- Job: presses on a mating earth blade and joins it to a soldered 1.5 mm² wire, inside the plastic nose of a mains coupling.
- Datum: the stop in the nose, which faces forward, and the mid-plane of the pocket behind it.
- Pocket: 6.1 mm wide, 0.6 mm high, 2.5 mm deep, open at the back. In front of the stop is a slit 9.2 mm wide.
- Mating blade: 14 x 1 mm; its underside runs 0.2 mm below the mid-plane. Fully home, its tip stops 6 mm ahead of the stop.
- Room for moving parts: two notches 3.6 mm wide at ±3.2 mm, open to 2.3 mm below the mid-plane; the nose ends 17 mm ahead of the stop.
- Fitted from the front; must stay put when the blade is withdrawn. Resin covers the wire joint later.
- Earth must make early in the stroke.
- Surge and fault currents, -20 to +70 °C, 30,000 a year.

Early contact means touching the blade near the nose's tip, so two long fingers reach forward and their crests stand 13.3 mm ahead of the stop. Two give a second path if one is dirty.

Each finger first dips, so the blade's tip passes over it, then rises to a crest 0.5 mm into the blade's path, and turns down at the end as a lead-in. With 11.8 mm from root to crest, the bending stress is 1.5 x 115,000 x 0.5 x 0.5 / 11.8², about 310 MPa. Spring-hard phosphor bronze holds that, and each finger presses with roughly 3 N.

The part is stamped and bent from 0.5 mm strip. A 9 mm fork joins the fingers and forms the shoulder that meets the stop. Behind it a 6 mm tang has teeth that bite the pocket when the blade is pulled out, and a 1.8 mm hole for the wire. Beside the hole 2.1 mm² remains. Bronze conducts only about a seventh as well as copper, so this equals 0.3 mm² of copper, a fifth of the wire's section. It carries current only in a surge or fault: 1 kA for 10 ms warms it by 0.115 x 1000² x 0.01 / (3.3 x 2.1²), about 80 K, so from 70 °C it stays below the solder's melting point.

CAD program (OpenSCAD, mm):

```openscad
// Earth spring. The crests of its two fingers stand 0.5 into the path of the mate's blade.

$fn = 96;
eps = 0.01;

FINGER_Y = 3.2;
SPRING_T = 0.5;
SPRING_R = 1.5;
FINGER_W = 2.6;
FORK_L = 1.5;
SPRING_W = 2 * FINGER_Y + FINGER_W;
FINGER_RUN = [0.6, -13, 3.8, 22, 6.2, -44, 1.8];  // straight, bend, straight, ... from the fork
TANG_W = 6;
TANG_L = 7.6;
TOOTH = 0.25;
TOOTH_X = 1;
LUG_X = 5.3;
LUG_HOLE = 1.8;

// The centre line of a bent strip, as [point, heading] pairs
function bent_path(run, r, k = 0, at = [0, 0], heading = 0) =
    k == len(run) ? [] :
    k % 2 == 0 ?
        let (end = at + run[k] * [cos(heading), sin(heading)])
        concat([[end, heading]], bent_path(run, r, k + 1, end, heading)) :
        let (
            side = sign(run[k]) * r,
            centre = at + side * [-sin(heading), cos(heading)],
            n = ceil($fn * abs(run[k]) / 360),
            arc = [for (i = [1:n])
                let (a = heading + run[k] * i / n)
                [centre + side * [sin(a), -cos(a)], a]]
        )
        concat(arc, bent_path(run, r, k + 1, arc[n - 1][0], heading + run[k]));

// The edge view of a strip that runs from the origin along +x: straight, bend to the left, straight, ...
// Its root reaches eps behind the origin, into the fork.
module bent(run, thickness, radius) {
    path = concat([[[-eps, 0], 0]], bent_path(run, radius + thickness / 2));
    left = [for (p = path) p[0] + thickness / 2 * [-sin(p[1]), cos(p[1])]];
    right = [for (i = [len(path) - 1:-1:0])
        path[i][0] - thickness / 2 * [-sin(path[i][1]), cos(path[i][1])]];
    polygon(concat(left, right));
}

TANG = [
    [0, TANG_W / 2],
    [TOOTH_X, TANG_W / 2],
    [TOOTH_X, TANG_W / 2 + TOOTH],
    [TOOTH_X + 0.3, TANG_W / 2 + TOOTH],
    [TOOTH_X + 1, TANG_W / 2],
    [TANG_L - 1, TANG_W / 2],
    [TANG_L, TANG_W / 2 - 1]
];
SPRING_PLAN = concat([[-FORK_L, SPRING_W / 2], [0, SPRING_W / 2]], TANG);

function both_sides(half) = concat(
    [for (p = half) [p[0], -p[1]]],
    [for (i = [len(half) - 1:-1:0]) half[i]]
);

// The earth wire is hooked from below through the hole in its tang, soldered, and cropped flush.
module earth_plate(plan, thickness) {
    linear_extrude(height = thickness, center = true)
        difference() {
            polygon(both_sides(plan));
            translate([LUG_X, 0]) circle(d = LUG_HOLE);
        }
}

module spring() {
    union() {
        earth_plate(SPRING_PLAN, SPRING_T);
        for (y = [FINGER_Y, -FINGER_Y])
            translate([-FORK_L, y, 0])
                rotate([90, 0, 180])
                    linear_extrude(height = FINGER_W, center = true)
                        bent(FINGER_RUN, SPRING_T, SPRING_R);
    }
}

spring();
```
